On our gap adjuster an M10 screw locks the handwheel shaft by pressing on the rim of a drum. The screw is hard steel and the drum is ductile iron, so something softer has to go between them.

The drum's rim is 94.94 mm across. The screw points straight at its axis, 5 mm from the edge of the rim's plain surface. The screw's tip is flat over 8 mm and has a reamed hole, 4 mm across and 6 mm deep, in its centre. It presses with up to 6 kN and turns as it does so, several times a shift. The rim must not be scored, because it also runs as a bearing.

Your part must come out together with the screw, through the M10 thread, whose core is 8.5 mm. The drum is greased, but dust gets in. We build 500 machines a year, with one lock each.

Brass is softer than the ductile iron of the drum, so the pad wears and the rim stays smooth. The flat face first touches the round rim along a line, then beds in under load.

The head is 8 mm across. That passes the 8.5 mm core of the thread, and it stays 1 mm inside the edge of the rim's plain surface. Its 4 mm thickness keeps the steel tip off the drum while the brass wears.

A stem of 4.02 mm is pressed into the 4 mm hole, so the pad turns, lifts and comes out with the screw. The stem is 5 mm long in a 6 mm hole and can't bottom. The load therefore passes through the shoulder: 6 kN over 38 mm² is about 160 MPa.

The stem is turned on drawn C360 bar, and the pad is parted off and faced. Chamfers of 0.5 mm lead the stem into its hole and take the sharp edge off the pressing face.

The part in build123d (millimetres):

```python
"""Lock pad. The lock screw's flat brass tip: pressed in by its stem, it turns, lifts and comes out with the screw."""

from build123d import *

DOWEL_TIGHT = 0.02
EDGE = 0.5
PAD_D = 8
PAD_T = 4
STEM_D = 4
STEM_L = 5


def half_section(*corners):
    """Sketch of a turned piece; a corner is (diameter, z) or (diameter, z, chamfer)."""
    with BuildSketch(Plane.XZ) as half:
        Polygon(*[(d / 2, z) for d, z, *_ in corners], align=None)
        for d, z, size in (corner for corner in corners if len(corner) == 3):
            chamfer(half.vertices().sort_by_distance((d / 2, z))[0], size)
    return half.sketch


stem = STEM_D + DOWEL_TIGHT
with BuildPart() as pad:
    revolve(half_section((0, -PAD_T), (PAD_D, -PAD_T, EDGE), (PAD_D, 0), (stem, 0), (stem, STEM_L, EDGE), (0, STEM_L)))

result = pad.part
```
